- Rolls in the curved slot of a gripper jaw and turns the jaw as its pin moves.
- Pin journal: 7.99 mm, ground hard. It turns slowly to and fro, so a thin dry-running liner is wanted between the two.
- Along the pin there is 10.2 mm between the yoke's face and a guide shoe.
- The jaw plate is 9.45 mm thick, of 450 HB steel. Its slot follows a 32 mm radius and will be milled to suit, up to 15 mm wide.
- Force: 1.1 kN in normal gripping at 6 bar, 3 kN when one jaw alone meets the part at 8 bar with the jaws parallel.
- High-pressure grease, some dust, 5 to 90 °C.
- We need 2,400 a year.

Line pressure on the slot wants a large roller, and the slot allows about 14 mm. With 9.3 mm in contact, 1.1 kN gives about 700 MPa and 3 kN about 1,200. That calls for fully hard steel, so I use 100Cr6, turned, hardened through and ground all over.

A catalogue lined bush of 8 x 10 x 10 mm fits the journal, which makes the bore 10 H7 and leaves a 2 mm wall. The bush sees 1,120 N / (8 x 10 mm) = 14 MPa in normal gripping. Running steel on steel would depend on grease getting into a joint that never makes a full turn.

The roller is 10 mm long, the same as its bush, and keeps 0.1 mm free at each end. A catalogue bush can come up to 0.25 mm over its 10 mm, more than the 0.2 mm to spare, so any that stands out of the roller is faced flush once pressed in. Between its edge breaks it bears on 9.3 mm of the plate's 9.45. All edges are broken 0.3 mm, which also leads the bush in.

The model, in FreeCAD:

```python
"""Cam roller."""

import FreeCAD as App
import Part
from FreeCAD import Vector

BREAK = 0.3  # edge break
ROLLER_D = 14
ROLLER_L = 10
ROLLER_BORE = 10
d = ROLLER_D
bore = ROLLER_BORE
length = ROLLER_L
edge = BREAK
bore_edge = BREAK

part = Part.makeCylinder(d / 2, length)
if edge:
    rims = [e for e in part.Edges if isinstance(e.Curve, Part.Circle)]
    part = part.makeChamfer(edge, rims)

part = part.cut(Part.makeCylinder(bore / 2, length + 2, Vector(0, 0, -1)))
if bore_edge:
    rims = [
        e for e in part.Edges
        if isinstance(e.Curve, Part.Circle) and abs(e.Curve.Radius - bore / 2) < 1e-6
    ]
    part = part.makeChamfer(bore_edge, rims)

result = part
Part.show(result)
```
